The left side beam of a mobile robot needs a carrier for its springs and castor, one per robot, 300 a year. Zero is the beam's pivot axis at the inner face of its flat steel link. Distances run forward, up and inboard.

- The link reaches from 3 to 25 mm below the axis along the carrier. It has M4 threads at 39 and 239 mm forward, 13 mm below the axis.
- Three spring posts stand 43 mm up and 15 mm inboard, at 45, 105 and 205 mm forward. Each takes an M6 screw from below and up to 55 N.
- A castor riser with a foot 18 x 28 mm stands in the same line, on M6 screws at 230 and 244 mm forward. It passes up to 75 N upward, which can act 80 mm inboard of that line.
- The pivot's hub is 30 mm in diameter.
- The castor's wheel swings about an upright axis 249 mm forward and 75 mm inboard. It sweeps a radius of 69.4 mm, up to 29 mm above the pivot axis.

The carrier shows in an open bay and gets splashes and dust.

Everything stands on one level and hangs from one upright link, so an angle is enough: a 24 mm flange on top and a 65 mm leg, whose lowest 19 mm lie on the link's inner face.

It is 3 mm S235, laser-cut with all its holes and bent once. The castor's offset governs. 75 N acts 92 mm from the bend, 6.9 N m, and over the riser's 28 mm foot that gives about 164 MPa. That is 70 % of yield, so thinner sheet won't do.

The angle runs from 28 to 251 mm forward. It so starts 13 mm clear of the pivot's hub and ends flush with the riser's foot. The two M4 screws enter from inside and are countersunk, as the castor's wheel passes 2.6 mm from the leg. The M6 holes are plain, for screws from below. Powder coat protects it in the bay.

The part in CadQuery (millimetres):

```python
"""Left beam box.

x runs inboard from the link's inner face, y to the rear with the pivot axis at y = 125,
and z up from the flange's top, which lies 43 mm above that axis.
"""

import cadquery as cq

LINK_X = 360
BOX_T, BOX_LOW, BOX_TOP, BOX_YS, BOX_X, BOX_SCREWS = 3, 44, 109, (-126, 97), 336, [(86, 53), (-114, 53)]
SPRING_X = 345
SPRING_YS = (80, 20, -80)
RISER_SCREW_YS = (-119, -105)
CLEAR = {3: 3.4, 4: 4.5, 5: 5.5, 6: 6.6, 8: 9, 10: 11}
SINK = 2.24  # ISO 10642 head, in diameters


def angle_section(leg_a, leg_b, t, ys):
    """A bent angle, its heel at the origin, one leg along x and the other down; inside radius t."""
    middle = sum(ys) / 2
    return (
        cq.Workplane("XZ", origin=(0, ys[0], 0))
        .polyline([(0, 0), (leg_a, 0), (leg_a, -t), (t, -t), (t, -leg_b), (0, -leg_b)])
        .close()
        .extrude(ys[0] - ys[1])
        .edges(cq.selectors.NearestToPointSelector((0, middle, 0)))
        .fillet(2 * t)
        .edges(cq.selectors.NearestToPointSelector((t, middle, -t)))
        .fillet(t)
    )


def make_left_beam_box():
    box = angle_section(LINK_X - BOX_X, BOX_TOP - BOX_LOW, BOX_T, BOX_YS)
    box = (
        box.copyWorkplane(cq.Workplane("XY"))
        .pushPoints([(LINK_X - SPRING_X, y) for y in SPRING_YS + RISER_SCREW_YS])
        .hole(CLEAR[6])
    )
    return (
        box.copyWorkplane(cq.Workplane("YZ", origin=(BOX_T, 0, -BOX_TOP)))
        .pushPoints(BOX_SCREWS)
        .cskHole(CLEAR[4], SINK * 4, 90)
    )


result = make_left_beam_box()
```
